- Folding peep sight on the back of a compass lid, used with a second peep 215 mm away.
- Datum: its hinge axis. The peep's centre must be 18.65 mm from it, so that the two holes stand level.
- Base: a slot 10.4 mm wide, its floor 1.6 mm from the axis. The slot floor's square end is the stop, 272° from folded; it meets the sight 2.7 mm from the axis, measured along the blade.
- Hinge pin: a slotted spring pin, 1.5 × 20 mm, through both cheeks. Its friction has to hold the sight at any angle.
- Folded, the sight lies along the lid. The lid's back is 3 mm below the axis and carries a 0.6 mm plate.
- Load: 30 N at the free end, against the stop.
- Outdoors, near a magnetic needle.
- 1,500 a year.

It is milled from C260 brass bar, with the pin hole drilled and reamed. The thickness is 3 mm: the rounded hinge end, 1.5 mm in radius, turns 0.1 mm clear of the slot's floor and keeps 0.75 mm of metal round the pin. Folded, the blade lies 0.9 mm above the plate on the lid.

The hinge end is 10.3 mm wide in the 10.4 mm slot, so the sight can't wobble sideways. The pin has 10.3 mm of grip here and only 9.6 mm in the two cheeks together. It therefore stays fast in the sight and rubs in the base.

The blade is 9.6 mm wide with rounded corners and a small point on top for aiming. The peep is 1.5 mm, countersunk to 3.5 mm on one face.

The sight is free to turn on its pin, so 30 N on the point bends it most just beyond the stop. Where the blade begins, 3 mm from the axis, that gives 30 × 21.15 / 14.4 ≈ 44 MPa, which is well within what the brass bears. The stop pushes back with 30 × 24.15 / 2.7 ≈ 270 N, which leaves 240 N on the pin. In the sight's hole that is 240 / (1.5 × 10.3) ≈ 16 MPa, which is little too.

The model, in CadQuery:

```python
"""Small sight."""

import cadquery as cq

SHOULDER_Z = 23
RIM_Z = 25.5
HINGE_W = 24
KNUCKLE_R = 2.5
HINGE_Z = SHOULDER_Z
PLAY = 0.1
LID_H = 7
SIGHT_UP = 3
SIGHT_T = 3
SIGHT_W = 10.4
SIGHT_PIN_D = 1.5
SIGHT_BLADE_W = 9.6
SIGHT_SHOULDER = 3
ARM_T = 2.5
ARM_FACE = KNUCKLE_R + PLAY
TIP_L = 14
TIP_TOP_W = 11.5
TIP_ROUND = 3
POINT_W = 3.5
POINT_L = 1.5
PEEP_BACK, PEEP_D, PEEP_SINK_D = 4, 1.5, 3.5
TIP_PIN_Z = -ARM_FACE - ARM_T / 2
SIGHT_L = TIP_L + TIP_PIN_Z + RIM_Z - HINGE_Z + LID_H + SIGHT_UP  # both peeps stand level when lid and arm lie flat


def blade(shoulder, length, width):
    """A sight's outline along x, with round corners and a point."""
    top = min(width, TIP_TOP_W)
    body = [(shoulder, -width / 2), (length, -top / 2), (length, top / 2), (shoulder, width / 2)]
    point = [(length, -POINT_W / 2), (length + POINT_L, -0.2), (length + POINT_L, 0.2), (length, POINT_W / 2)]
    return (
        cq.Sketch()
        .polygon(body + body[:1])
        .vertices(">X")
        .fillet(TIP_ROUND)
        .reset()
        .polygon(point + point[:1])
        .clean()
    )


def make_sight(shoulder, length, width, t, tongue, pin_d):
    """A blade with a countersunk peep hole, on a round-ended tongue whose pin lies along y."""
    barrel = cq.Workplane("XZ").circle(t / 2).extrude(tongue / 2, both=True)
    pin_hole = cq.Workplane("XZ").circle(pin_d / 2).extrude(HINGE_W, both=True)
    return (
        cq.Workplane("XY")
        .placeSketch(blade(shoulder, length, width))
        .extrude(t / 2, both=True)
        .union(barrel)
        .union(cq.Workplane("XY").box(shoulder, tongue, t, centered=(False, True, True)))
        .cut(pin_hole)
        .copyWorkplane(cq.Workplane("XY", origin=(0, 0, t / 2)))
        .pushPoints([(length - PEEP_BACK, 0)])
        .cskHole(PEEP_D, PEEP_SINK_D, 90)
    )


SMALL_SIGHT = (SIGHT_SHOULDER, SIGHT_L, SIGHT_BLADE_W, SIGHT_T, SIGHT_W - PLAY, SIGHT_PIN_D)

result = make_sight(*SMALL_SIGHT)
```
